Wanted is the base plate on which a mobile robot carries two cassettes side by side, each 148 × 168 mm and up to 6 kg. With the middle between them as datum, their centres lie at ± 83 mm across.

- Plastic guide bars hold them, each with two M4 threads 80 mm apart: three bars 16 mm wide run front to back at 0 and ± 166 mm. Two more stand 93 mm in front and two 91 mm behind, centred on the cassettes.
- An M12 × 1 sensor looks up at the centre of each cassette.
- Below are four rubber mounts with M6 threads at ± 140 and ± 62 mm. Between them and the plate a 2 mm sheet cover, 334 × 178 mm, lies flat against the plate's underside, with a 22 mm hole round each sensor and its nut.

The cassettes rest on 2 mm rubber pads, and nothing else may touch them from below. The recess is 380 mm wide and reaches 105 mm forward and 100 mm back. Production is 200 a year.

Strength decides nothing here. With 60 N acting 57 mm from the mounts, an 8 mm plate sees less than 2 MPa. The threads and screw heads set the thickness.

The mounts lie under the cassettes, so their M6 screws go in from above with countersunk heads, flush with the plate. The guides are held from below by 14 countersunk M4 screws, which leaves the guides' upper faces closed. Each sensor threads straight into the plate, and 8 mm gives its fine M12 thread eight turns, so it can be set in height and locked by one nut.

I laser-cut the outline, 368 × 201 mm with 6 mm corners, from 5052 plate, then countersink both faces and tap. The plate stays flat as rolled, and it leaves about 2 mm to the recess at front and back. Its edges have no threads. Nothing on the robot would screw into them, and even three M4 in the front edge would cost a set-up on edge and hold dust.

The part in build123d (millimetres):

```python
"""Nest tray."""

from collections import defaultdict, namedtuple
from build123d import *

NEST_W = 368
NEST_L = 200
NEST_T = 8
PLACE_X = 83
MOUNTS = [(x, y) for x in (-140, 140) for y in (-62, 62)]
GUIDE_W = 16
BACK_W = 12
GUIDE_SCREW = 40
CASSETTE_L = 168
X, Y, Z = Vector(1, 0, 0), Vector(0, 1, 0), Vector(0, 0, 1)
UPWARD = (Align.CENTER, Align.CENTER, Align.MIN)
PITCH = {2.5: 0.45, 3: 0.5, 4: 0.7, 5: 0.8, 6: 1, 8: 1.25, 10: 1.5, 12: 1, 16: 1.5}
CLEAR = {2.5: 2.9, 3: 3.4, 4: 4.5, 5: 5.5, 6: 6.6, 8: 9, 10: 11}
Bore = namedtuple("Bore", "at along d depth kind sink", defaults=("plain", 0))


def sunk(m, points, along, depth, below=0):
    """Clearance holes with a countersink for ISO 10642; the head lies so far below the face."""
    return [Bore(Vector(p), along, CLEAR[m], depth, "plain", round(2.24 * m + 2 * below, 2)) for p in points]


def tapped(m, points, along, depth, kind="tap"):
    """Tapped through, also with a "fine" pitch, or "blind" with that depth of thread."""
    return [Bore(Vector(p), along, m, depth, kind) for p in points]


def level(points, z):
    return [(x, y, z) for x, y in points]


def drill(holes):
    """Cuts these holes from the part that is being built; threads are plain, at the major diameter."""
    alike = defaultdict(list)
    for h in holes:
        alike[h[2:]].append(Plane(h.at, z_dir=h.along))
    for (d, depth, kind, sink), planes in alike.items():
        with Locations(*planes):
            Cylinder(d / 2, depth, align=UPWARD, mode=Mode.SUBTRACT)
            if kind == "blind":
                Cylinder((d - PITCH[d]) / 2, depth + 2 * PITCH[d], align=UPWARD, mode=Mode.SUBTRACT)
            if sink:
                Cone(sink / 2, d / 2, (sink - d) / 2, align=UPWARD, mode=Mode.SUBTRACT)


def sketch(points, plane=Plane.XY):
    """A closed outline. A third number rounds that corner, or chamfers it if it is negative."""
    with BuildSketch(plane) as s:
        Polygon(*[p[:2] for p in points], align=None)
        for u, v, size in (p for p in points if len(p) > 2 and p[2]):
            corner = s.vertices().sort_by_distance((u, v, 0))[0]
            fillet(corner, size) if size > 0 else chamfer(corner, -size)
    return s.sketch


def prism(points, axis, start, end, mode=Mode.ADD):
    """An outline extruded along x (its points are y, z), y (x, z) or z (x, y)."""
    plane = Plane.YZ.offset(start) if axis == X else Plane.XZ.offset(-start) if axis == Y else Plane.XY.offset(start)
    extrude(sketch(points, plane), end - start, dir=axis, mode=mode)


def rect(u0, u1, v0, v1, r=0):
    return [(u0, v0, r), (u1, v0, r), (u1, v1, r), (u0, v1, r)]


def rod(d, start, along, length, mode=Mode.ADD):
    with Locations(Plane(start, z_dir=along)):
        Cylinder(d / 2, length, align=UPWARD, mode=mode)


FRONT_GUIDE_Y, BACK_GUIDE_Y = -CASSETTE_L / 2 - 1 - GUIDE_W / 2, CASSETTE_L / 2 + 1 + BACK_W / 2
SIDE_GUIDE_X = (-2 * PLACE_X, 0, 2 * PLACE_X)
GUIDE_BOLTS = ([(x, s * GUIDE_SCREW) for x in SIDE_GUIDE_X for s in (-1, 1)]
               + [(a * PLACE_X + s * GUIDE_SCREW, y) for a in (-1, 1) for y in (FRONT_GUIDE_Y, BACK_GUIDE_Y) for s in (-1, 1)])
NEST_GUIDE_SCREWS, NEST_SCREWS = sunk(4, level(GUIDE_BOLTS, 0), Z, NEST_T), sunk(6, level(MOUNTS, NEST_T), -Z, NEST_T)
NEST_FRONT = FRONT_GUIDE_Y - GUIDE_W / 2 - 2
NEST_HOLES = NEST_GUIDE_SCREWS + NEST_SCREWS + tapped(12, [(s * PLACE_X, 0, NEST_T) for s in (-1, 1)], -Z, NEST_T)
outline = rect(-NEST_W / 2, NEST_W / 2, NEST_FRONT, NEST_FRONT + NEST_L + 1, 6)
z = 0
t = NEST_T
holes = NEST_HOLES
windows = ()
rounds = ()

with BuildPart() as p:
    prism(outline, Z, z, z + t)
    for window in windows:
        prism(window, Z, z, z + t, Mode.SUBTRACT)
    for x, y, d in rounds:
        rod(d, (x, y, z), Z, t, Mode.SUBTRACT)
    drill(holes)

result = p.part
```
